Operators look into the handling area of a wafer grinder through an opening in its front console, and this clear pane has to cover it. Taking the middle of the opening as datum, it is 286 mm wide and 192 mm high in a flat 1.5 mm steel wall; four posts of 8.7 mm diameter stand 5 mm out of the wall at 163 mm to each side and 118 mm above and below, and take M6 screws with flat heads of 14 mm that tighten on the posts. The room stays at 20 to 25 °C, the pane is wiped often and must be free to grow without cracking at the posts, and 60 are needed a year.

The pane must be clear, cheap to cut and free to move. I chose 4 mm acrylic, laser cut, 1 mm thinner than the posts are high, so that the screw heads keep it in place while the posts take the clamping. Sheet as thick as the posts are high would not do that surely: 5 mm sheet may measure up to 5.25 mm if extruded and 5.9 mm if cast, and the heads then clamp the pane before they reach the posts. At 4 mm even cast sheet, at 4.8 mm at most, stays free under the heads. The price is a pane that can move in and out by about 1 mm when it is wiped.

Laser cutting leaves stress in the edges, and alcohol on a wipe can crack them there. So the pane is annealed after cutting, at about 80 °C for a few hours, and cooled slowly.

At 350 × 294 mm it laps the wall by 32 mm at the sides and 51 mm above and below, which takes it past the posts. Round holes would tie it at four points, so each post gets a 10 mm slot, open to the side. That leaves 0.65 mm round the post. Over the 316 mm between slot ends, 5 K of warming adds 316 × 0.00007 × 5 = 0.11 mm, so nothing binds in the slots. The 14 mm heads still lap each slot by 2 mm on both sides.

The corners are rounded to 6 mm. Two 4.5 mm eyes sit near the top edge.

CAD program (FreeCAD, mm):

```python
"""Console pane."""

import FreeCAD as App
import Part
from FreeCAD import Vector


def span(size, middle=0):
    return middle - size / 2, middle + size / 2


PANE = (350, 294)
PANE_T = 4  # the posts are 5 high, so even thick sheet stays free under the heads
PANE_SCREWS = [(x, y) for x in span(326) for y in span(236)]
PANE_SLOT, PANE_EYE = 10, 4.5
PANE_EYES = [(x, PANE[1] / 2 - 15) for x in span(46)]

pane = Part.makeBox(PANE[0], PANE[1], PANE_T, Vector(-PANE[0] / 2, -PANE[1] / 2, 0))
corners = [e for e in pane.Edges if e.BoundBox.ZLength > PANE_T / 2]
pane = pane.makeFillet(6, corners)

cuts = []
for x, y in PANE_SCREWS:  # open to the sides
    low, high = span(PANE_SLOT, y)
    inner = x - PANE_SLOT / 2 if x > 0 else x + PANE_SLOT / 2
    end = Part.Arc(Vector(x, low, 0), Vector(inner, y, 0), Vector(x, high, 0)).toShape()
    sides = Part.makePolygon([
        Vector(x, high, 0),
        Vector(2 * x, high, 0),
        Vector(2 * x, low, 0),
        Vector(x, low, 0),
    ])
    slot = Part.Face(Part.Wire([end] + sides.Edges))
    cuts.append(slot.extrude(Vector(0, 0, PANE_T)))

for x, y in PANE_EYES:
    cuts.append(Part.makeCylinder(PANE_EYE / 2, PANE_T, Vector(x, y, 0)))

result = pane.cut(cuts)
Part.show(result)
```
